A benchtop test rig stands on a low frame under a thin deck. This part is the frame's long side.

- Carries one long edge of a 1,420 x 400 x 5 mm deck. M6 deck screws come down on the part's centreline at 0, ±300 and ±600 mm from its middle.
- Three rubber pads, 100 x 30 mm, lie under it at 0 and ±600 mm.
- At each end a 40 x 40 mm cross member butts square against its inner face, centred 690 mm from the middle. The cross member has an M8 thread in the centre of its end.
- Leads and screw ends hang below the deck: keep it at least 15 mm above the pads.
- Load: half of a 21 kg base, plus half of a 105 N push along the part that reverses at 2 Hz.
- Hands lift the rig by its ends. Dry room.
- Two a year.

A long straight bar with fixings along its top and inner side suits stock slotted section, so I saw 40 x 40 mm 6063-T6 to 1,420 mm, the deck's length. Its 8 mm slots take sliding nuts for the five deck screws, which then need no drilled or tapped holes in the rail and can settle to the deck's own pitch. At 40 mm high it matches the cross members and leaves ample room for leads.

The corner screws use the inner slot as well: an M8 button head sits behind the slot's 4.5 mm lips, and its shank runs out into the cross member. That head is buried, so a 7 mm hole goes right through the rail, 20 mm from each end, to let a 5 mm hex key reach it. These two holes are the only drilling.

The outer rim of each sawn end is broken by 0.3 mm, because hands meet it. The edges inside the slots stay as sawn.

The model, in build123d:

```python
"""Frame rail."""

from build123d import *

BACK = (0, 1, 0)
SIDES = (1, -1)
HANGS = (Align.CENTER, Align.CENTER, Align.MAX)
RIM_BREAK = 0.3  # on the sawn edges that a hand meets
PROFILE, PROFILE_CORNER, PROFILE_CORE, PROFILE_VOID = 40, 4, 6.8, 5.5
SLOT_OPEN, SLOT_LIP, SLOT_DEPTH, SLOT_WIDE, SLOT_FLOOR = 8.2, 4.5, 12.2, 20, 9
DECK_L = 1420
FRAME_X = (DECK_L - PROFILE) / 2
KEY_HOLE = 7


def facing(points, out):
    return Locations(*[Plane(origin=p, z_dir=out) for p in points])


def holes(points, out, d, depth):
    """Holes into a face that looks toward out."""
    with facing(points, out):
        Cylinder(d / 2, depth, align=HANGS, mode=Mode.SUBTRACT)


def frame_section():
    face, lip, floor = PROFILE / 2, PROFILE / 2 - SLOT_LIP, PROFILE / 2 - SLOT_DEPTH
    half = [(face, SLOT_OPEN / 2), (lip, SLOT_OPEN / 2), (lip, SLOT_WIDE / 2),
            (floor + (SLOT_WIDE - SLOT_FLOOR) / 2, SLOT_WIDE / 2), (floor, SLOT_FLOOR / 2)]
    with BuildSketch(Plane.YZ) as section:
        RectangleRounded(PROFILE, PROFILE, PROFILE_CORNER)
        with PolarLocations(0, 4):
            Polygon(*half, *[(u, -v) for u, v in half[::-1]], align=None, mode=Mode.SUBTRACT)
        with GridLocations(PROFILE - 10, PROFILE - 10, 2, 2):
            RectangleRounded(PROFILE_VOID, PROFILE_VOID, 1.5, mode=Mode.SUBTRACT)
        Circle(PROFILE_CORE / 2, mode=Mode.SUBTRACT)
    return section.sketch


with BuildPart() as rail:
    extrude(frame_section(), amount=DECK_L / 2, both=True)
    rims = [edge for end in rail.faces().filter_by(Axis.X) for edge in end.outer_wire().edges()]
    chamfer([edge for edge in rims if max(abs(edge.center().Y), abs(edge.center().Z)) > (PROFILE - PROFILE_CORNER) / 2], RIM_BREAK)
    holes([(s * FRAME_X, PROFILE / 2, 0) for s in SIDES], BACK, KEY_HOLE, PROFILE)

result = rail.part
```
